- The inner frame of a toy's power module. It holds everything before the case closes.
- Datum: module centre on the output axis; X outward, Y back, Z up. The right side is given; the left is the same turned 180° about Z.
- Motor: 20.1 mm can, 15.1 mm over flats across Y, axis Y 21.8, Z 2.2; front at X 6.7, body toward −X; on the front a round nose, 6.15 mm across and 1.7 mm long.
- Steel gear pins, 2 mm: Y 0 from X 5.7, and Y 11.5 from X 4.5, both at Z 0. Gears start at X 11.1 and 8.3.
- Cell: 37 × 25 × 5 mm. Board: 44 × 50 mm, underside at Z 17.8, a 2.2 × 1.5 mm notch in each short end.
- Case inside: X ±26.3, Y ±34.4, Z −10.4 to 26.4. Screws 2.2 × 8 at (Y, Z) −10.5, −7 and 24, 8.6, joint at X 23.5.
- Loads: 11 N a gear pin; 30 N plug push.
- 60,000 a year.

The two sides repeat after half a turn, so I build one upright middle wall, 1.6 mm thick, with the same features on both faces. It is one ABS moulding parted on that wall.

The wall reaches from 0.1 mm above the case's floor up to the board, so a push on the plug runs down through it, round the motor's opening, into the case. Two posts stand in the board's notches and locate it. Each motor's front sits in a cup with 0.2 mm play a side at its mouth, and the can passes through the wall to the other side.

The gear pins sit in 2.2 mm bores with six crush ribs, 1.92 mm across, which yield before the boss is strained. A deck, 1.4 mm thick at the middle wall and drafted to 1.0 mm at its outer edges, with its top at Z 11.8, covers the gears and bears the cell. Two walls 26 mm apart keep the cell off the motors, and 1 mm stays free between cell and board. Bosses reach X 23.5 to take the case screws.

The part in CadQuery (millimetres):

```python
"""Motor carrier. The chassis of the module: it holds the motors, gears, cell and board before the case goes on. Its left half is the right one turned round."""

import math
import cadquery as cq

M = 8  # inside corners that run more than half of this along X get the radius ROOT
DRAFT = 0.6
WALL = 1.4  # the deck, the bay's walls and the end walls, before draft
ROOT, FLOOR_ROOT = 0.7, 0.6  # the radius of an inside corner between two walls, and of one that runs round them on the floor
CRUSH_R = 0.35
CASE_HIGH = 40
CASE_MID = 8
CASE_WALL = 1.6
CASE_CORNER = 4
LEAD, LEAD_SMALL = 0.6, 0.3  # lead-in chamfers
FINE = 0.5  # module of the reducer
FINE_MOTOR = 9
FINE_SMALL = 13
FINE_LARGE = 33
STAGES = 4
FINE_CENTRES, MOTOR_CENTRES = FINE * (FINE_SMALL + FINE_LARGE) / 2, FINE * (FINE_MOTOR + FINE_LARGE) / 2
FINE_STEP = 2.8
FINE_FIRST = 8.3
FINE_FLOAT = 0.2
OUTPUT_AT = FINE_FIRST + (STAGES - 1) * FINE_STEP
OUTPUT_PILOT = 3  # the output gear runs on so much of the centre pin
GEAR_PIN_D = 2
GEAR_PIN_BOSS = 4.4
CENTRE_PIN_LONG = 14
LAY_PIN_AT, CENTRE_PIN_AT, PIN_VENT = 4.5, OUTPUT_AT + OUTPUT_PILOT - CENTRE_PIN_LONG, 1.4
GEAR_PIN_SEAT, GEAR_PIN_GRIP = 2.2, 0.08
MOTOR_RISE = 12  # the motor lies this many degrees above the lay pin
MOTOR_AT = (FINE_CENTRES + MOTOR_CENTRES * math.cos(math.radians(MOTOR_RISE)), MOTOR_CENTRES * math.sin(math.radians(MOTOR_RISE)))
MOTOR_FACE = 6.7
MOTOR_D = 20.1
MOTOR_FLATS = 15.1
MOTOR_NOSE = 6.15
MOTOR_PLAY = 0.2
PLATE, CARRIER_LONG = 1.6, 68
DECK_HALF, DECK_AT = 19, 10.4  # the deck roofs the gears, and bears the cell between the two motors
BAY_LONG, BAY_HALF = 26, 13.5  # the cell's bay: between its two walls, and how far these reach
FENCE_HALF, FENCE_LOW, FENCE_TOP = 16, 2, 17  # the end walls that guide the case halves on and keep the leads off the seam
SCREWS = ((-10.5, -7), (24, 8.6))  # y, z
SCREW_LONG = 8
SCREW_PILOT = 1.8
SCREW_BOSS = 4.8
SCREW_JOINT = 23.5
BOARD_LONG = 50
BOARD_AT = 17.8
BOARD_PLAY = 0.15
BOARD_NOTCH = (2.2, 1.5)
BOARD_POST = (2.8, 2.4)  # the carrier's post in that notch: long, high


def lead_in(d, size):
    """The chamfer at the mouth of a bore that runs along +Z from z = 0."""
    return cq.Workplane("XY").circle(d / 2 + size).extrude(size + 0.1, taper=45)


def inside_corners(part):
    """The edges at which two faces of a part meet in a hollow corner."""
    solid = part.solids().val()

    def hollow(edge):
        middle = edge.positionAt(0.5)
        one, *other = [face.normalAt(middle).normalized() for face in edge.ancestors(solid, "Face").Faces()]
        return (bool(other) and one.getAngle(other[0]) > math.radians(50)
                and solid.isInside(middle + (one - other[0]) * 0.02))

    return part.edges().filter(hollow)


def motor_section(x, more=0, shoulder=None):
    """The motor's outline at x; with a shoulder, its flats run up to that height above the motor's axis."""
    r, flat = MOTOR_D / 2 + more, MOTOR_FLATS / 2 + more
    rise = math.sqrt(r**2 - flat**2)
    top = rise if shoulder is None else shoulder
    section = (
        cq.Workplane("YZ", origin=(x, *MOTOR_AT))
        .moveTo(-flat, top)
        .lineTo(-flat, -rise)
        .threePointArc((0, -r), (flat, -rise))
        .lineTo(flat, top)
    )
    reach = flat
    if shoulder is not None:
        reach = math.sqrt(r**2 - top**2)
        section = section.lineTo(reach, top)
    return section.threePointArc((0, r), (-reach, top)).close().val()


def motor_block(start, long, more, taper, shoulder=None):
    """The motor's outline drawn out along X from start, with draft."""
    draft = long * math.tan(math.radians(taper))
    end_shoulder = None if shoulder is None else shoulder - draft
    sections = [motor_section(start, more, shoulder), motor_section(start + long, more - draft, end_shoulder)]
    return cq.Workplane(obj=cq.Solid.makeLoft(sections, True))


def carrier_cores():
    """The rooms of the carrier's right half that open toward -X: the motor's cup with its lead-in, the screw bosses and the lay pin's boss."""
    cup = motor_block(-PLATE / 2, MOTOR_FACE + PLATE / 2, MOTOR_PLAY, DRAFT).edges(">X").fillet(FLOOR_ROOT)
    mouth = motor_block(-PLATE / 2, LEAD_SMALL + 0.1, MOTOR_PLAY + LEAD_SMALL, 45)
    plane = cq.Workplane("YZ", origin=(-PLATE / 2, 0, 0))
    screws = plane.pushPoints(SCREWS).circle(SCREW_BOSS / 2 - 1.1).extrude(SCREW_JOINT - SCREW_LONG - 0.5, taper=DRAFT)
    pin = (
        cq.Workplane("YZ", origin=(-PLATE / 2, FINE_CENTRES, 0))
        .circle(SCREW_BOSS / 2 - 1.4)
        .extrude(LAY_PIN_AT - 0.5, taper=DRAFT)
    )
    return cup.union(mouth).union(screws).union(pin)


def carrier_wall():
    """The right half of the middle wall. The board lies on it, so that it bears the push on socket and button; two posts stand in the board's notches."""
    low, end, bay = CASE_MID - CASE_HIGH / 2 + CASE_WALL + 0.1, CARRIER_LONG / 2, BAY_LONG / 2 + WALL / 2
    post, top = BOARD_LONG / 2 - BOARD_NOTCH[1] + BOARD_PLAY, BOARD_AT + BOARD_POST[1]
    half = [(end, low), (end, BOARD_AT), (post + BOARD_POST[0], BOARD_AT), (post + BOARD_POST[0], top), (post + LEAD, top), (post, top - LEAD),
            (post, BOARD_AT), (bay, BOARD_AT), (bay, DECK_AT + WALL / 2)]
    return (
        cq.Workplane("YZ")
        .polyline([(-y, z) for y, z in half[::-1]] + half)
        .close()
        .extrude(PLATE / 2)
        .edges("|X and <Z")
        .fillet(CASE_CORNER - CASE_WALL)
    )


def carrier_fence():
    return (
        cq.Workplane("YZ", origin=(PLATE / 2, 0, 0))
        .moveTo(CARRIER_LONG / 2 - WALL, FENCE_LOW)
        .rect(WALL, FENCE_TOP - FENCE_LOW, centered=False)
        .extrude(FENCE_HALF - PLATE / 2, taper=DRAFT)
        .edges(">X")
        .edges(">Y")
        .chamfer(LEAD)
    )


def carrier_corners(half):
    """The carrier's inside corners under the board, but for the one between the motor's cup and the bay's wall, which has no room for a radius."""
    return inside_corners(half).filter(
        lambda edge: edge.positionAt(0.5).z < BOARD_AT - 0.1 and abs(edge.positionAt(0.5).y - BAY_LONG / 2 - WALL) > 0.1
    )


face, lay = FINE_FIRST - FINE_FLOAT, (FINE_CENTRES, 0)
seats = ((lay, LAY_PIN_AT, face), ((0, 0), CENTRE_PIN_AT, face + FINE_STEP))

# the deck covers this side's gears and leaves the other motor's can in free air; the bay's walls screen the cell and bear the board
deck = (
    cq.Workplane("YZ")
    .moveTo(-BAY_LONG / 2 - WALL, DECK_AT)
    .rect((BAY_LONG + CARRIER_LONG + WALL) / 2, WALL, centered=False)
    .extrude(DECK_HALF, taper=DRAFT)
)
bay_walls = (
    cq.Workplane("YZ", origin=(0, 0, DECK_AT + WALL / 2))
    .rarray(BAY_LONG + WALL, 1, 2, 1)
    .rect(WALL, BOARD_AT - DECK_AT - WALL / 2, centered=(True, False))
    .extrude(BAY_HALF, taper=DRAFT)
)
cup = motor_block(0, face, WALL, DRAFT, shoulder=DECK_AT + WALL / 2 - MOTOR_AT[1])

half = (
    carrier_wall()
    .union(deck)
    .union(bay_walls)
    .union(carrier_fence())
    .union(carrier_fence().mirror("XZ"))
    .union(cup)
)
for spots, d, tip in (([lay], GEAR_PIN_BOSS + 0.4, face), ([(0, 0)], GEAR_PIN_BOSS + 0.2, face + FINE_STEP), (SCREWS, SCREW_BOSS + 0.4, SCREW_JOINT)):
    half = half.union(cq.Workplane("YZ").pushPoints(spots).circle(d / 2).extrude(tip, taper=DRAFT))
half = carrier_corners(half).filter(lambda edge: edge.BoundingBox().xlen > M / 2).fillet(ROOT)
half = carrier_corners(half).filter(lambda edge: abs(edge.BoundingBox().center.x - PLATE / 2) < 0.05).fillet(FLOOR_ROOT)

for spots, d, start, end, lead in (*(([spot], GEAR_PIN_SEAT, mouth, floor, LEAD_SMALL) for spot, floor, mouth in seats),
                                   ([(0, 0)], PIN_VENT, CENTRE_PIN_AT, 0, 0), ([MOTOR_AT], MOTOR_NOSE + 0.14, face, MOTOR_FACE - 1, 0),
                                   (SCREWS, SCREW_PILOT, SCREW_JOINT, SCREW_JOINT - SCREW_LONG, LEAD_SMALL)):
    for spot in spots:
        plane = cq.Plane(origin=(start, *spot), xDir=(0, 1, 0), normal=(-1, 0, 0))
        half = half.cut(cq.Workplane(plane).circle(d / 2).extrude(start - end, taper=DRAFT))
        if lead:
            half = half.cut(lead_in(d, lead).rotate((0, 0, 0), (0, 1, 0), -90).translate((start, *spot)))

# six crush ribs along each gear pin's seat
for spot, floor, mouth in seats:
    half = half.union(
        cq.Workplane("YZ", origin=(floor, *spot))
        .polarArray((GEAR_PIN_D - GEAR_PIN_GRIP) / 2 + CRUSH_R, 0, 360, 6)
        .circle(CRUSH_R)
        .extrude(mouth - floor - LEAD)
    )

cores = carrier_cores()
result = (
    half.union(half.rotate((0, 0, 0), (0, 0, 1), 180))
    .cut(cores)
    .cut(cores.rotate((0, 0, 0), (0, 0, 1), 180))
)
```
